On the left side of a vehicle's sensor gantry, a loop must tie the top of a front post back to the main hoop and to a strut. Coordinates are: out from the gantry's centreline, ahead of the hoop's plane, up from the ground.

The loop starts at the hoop's leg: 702 out, 0 ahead, 2,200 up. This leg is a 36 mm tube leaning inward by 95 in 490. It ends at the strut: 607 out, 400 ahead, 2,290 up; also 36 mm, leaning inward by 255 in 570. On its way it passes the post's tip at 1,191 out, 492 ahead, 2,193 up.

Stay within 1,350 out and 800 ahead. Somebody may pull on it with 300 N anywhere. Outdoors. Forty a year, all of this hand.

One bent tube can reach all three points without a joint, so I use 36 x 2 mm tube in S235, the size of the tubes it meets. It leaves the hoop nearly straight outward, turns forward at 1,270 mm out, and turns back to the strut through the post's tip.

Both bends have a 200 mm radius, over five times the diameter, so a thin wall bends without collapsing, and one tool does both. About 100 mm of straight remains between them for the bender's clamp. The outside reaches 1,288 mm.

A 300 N pull at the rear corner, 570 mm from the hoop, gives 171 N m. Even with no help from the other end, that is 99 MPa on a modulus of 1,720 mm³.

Each end is notched with a 38 mm hole saw to saddle its neighbour, then welded. The whole gantry is powder-coated together.

CAD program (CadQuery, mm):

```python
"""Wing B. x = 0 is the gantry's centreline, and this wing lies at -x; the hoop's plane is y = 2200, and +y is ahead; z is up from the ground."""

import cadquery as cq

TUBE_D, TUBE_WALL, SAW_OVER = 36, 2, 2  # hole saws are 2 over the tube that they notch for
POST_X = 735
HOOP_Y = 2200
FRAME_Y = 2600
WING_Z = 2180
WING_X, WING_Y, WING_R = 1270, (2250, 2800), 200


def on(a, b, z):
    """A joint on the straight tube from a to b, at height z: its point and the tube's direction."""
    return a + (b - a) * ((z - a.z) / (b.z - a.z)), (b - a).normalized()


def notch(joint, toward):
    """The saw is sunk past the other tube's centre, so that the saddle touches along its crown."""
    point, axis = joint
    across = axis.cross((toward - point).cross(axis)).normalized()
    plane = cq.Plane(point - across * (SAW_OVER / 2), normal=axis)
    return cq.Workplane(plane).circle((TUBE_D + SAW_OVER) / 2).extrude(70, both=True)


# the straights of the hoop, post and strut that place the wing's ends
hoop = [cq.Vector(POST_X, HOOP_Y, 2030), cq.Vector(640, HOOP_Y, 2520)]
post = [cq.Vector(POST_X, FRAME_Y, 1740), cq.Vector(860, FRAME_Y, 2010)]
fork = on(*post, 1870)
strut = [fork[0], cq.Vector(540, FRAME_Y, 2440)]

wing_rear, wing_front = on(*hoop, WING_Z + 20), on(*strut, 2290)
wing = [
    wing_rear[0],
    cq.Vector(WING_X, WING_Y[0], WING_Z),
    cq.Vector(WING_X, WING_Y[1], WING_Z),
    wing_front[0],
]
path = cq.Wire.makePolygon(wing).fillet(WING_R)

result = (
    cq.Workplane(cq.Plane(wing[0], normal=wing[1] - wing[0]))
    .circle(TUBE_D / 2)
    .circle(TUBE_D / 2 - TUBE_WALL)
    .sweep(path)
    .cut(notch(wing_rear, wing[1]))
    .cut(notch(wing_front, wing[-2]))
    .mirror("YZ")
)
```
